In each arm a small gear motor turns a worm that lies beside it, and the worm sets the roll of the upper arm at 48:1. Design the gear on the worm's shaft; the motor's pinion will be cut to match.

The two shafts are parallel, 24 mm apart, and should turn at the same speed. The worm's end is 5 mm in diameter and 6 mm long, up to a shoulder. There are 9 mm between the housing floor and the bearing bracket for the gear. The motor gives 0.6 N m in both directions, at about 80 rev/min. It runs now and then, in grease, and nobody will open the joint to service it. With two arms a robot, that makes 100 a year.

Equal speed on 24 mm centres means two gears of 24 mm pitch diameter. Module 1 with 24 teeth gives exactly that with a standard hob. The tooth force is 0.6 / 0.012 = 50 N. On a face 6 mm wide, the length of the seat, that bends the teeth by only some 25 MPa.

Strength is therefore no issue, but wear is, since the joint stays shut. I use stainless 420, which can be hardened after hobbing. The bore is ground last, because hardening moves it.

That bore is a press fit on the 5 mm shaft: 4.99 mm, ground 0.01 mm under its shaft as measured. More would be too tight: at 4.97 mm, 0.03 mm of interference, steel on steel, stresses the bore to some 1200 MPa, close to the yield of the hardened gear, and takes over 5 kN to press on. With 0.01 mm the stress is a third of that, some 400 MPa, and the fit still holds about 4 N m against the motor's 0.6. A key would take too much of so thin a shaft. The teeth are cut 0.08 mm thin so that the pair cannot bind, and the worm divides the play by 48 before it reaches the arm.

The model, in CadQuery:

```python
"""Spur gear."""

import math
import cadquery as cq

SPUR_TEETH = 24
SPUR_Y = (56, 62)


def tan(degrees):
    return math.tan(math.radians(degrees))


def polar(radius, degrees):
    return radius * math.cos(math.radians(degrees)), radius * math.sin(math.radians(degrees))


def gear_outline(module, teeth, play):
    """Involute teeth of 20 degrees, one of them on +X."""
    pitch = module * teeth / 2
    base, root, tip = pitch * math.cos(math.radians(20)), pitch - 1.25 * module, pitch + module

    def half(radius):
        angle = math.acos(min(base / radius, 1))
        return math.degrees((math.pi * module / 2 - play) / 2 / pitch + tan(20) - math.radians(20) - math.tan(angle) + angle)

    radii = [root + (tip - root) * k / 4 for k in range(5)]
    outline = cq.Workplane("XY").moveTo(*polar(root, -half(root)))
    for k in range(teeth):
        mid, step = 360 * k / teeth, 360 / teeth
        rising, falling = [polar(r, mid - half(r)) for r in radii], [polar(r, mid + half(r)) for r in radii[::-1]]
        outline = (
            outline.spline(rising[1:], includeCurrent=True)
            .lineTo(*falling[0])
            .spline(falling[1:], includeCurrent=True)
            .lineTo(*polar(root, mid + step - half(root)))
        )
    return outline.close()


def make_spur_gear():
    width = SPUR_Y[1] - SPUR_Y[0]
    gear = gear_outline(1, SPUR_TEETH, 0.08).extrude(width)
    bore = cq.Workplane("XY").circle(4.99 / 2).extrude(width)  # ground 0.01 under its shaft as measured
    return gear.cut(bore)


result = make_spur_gear()
```
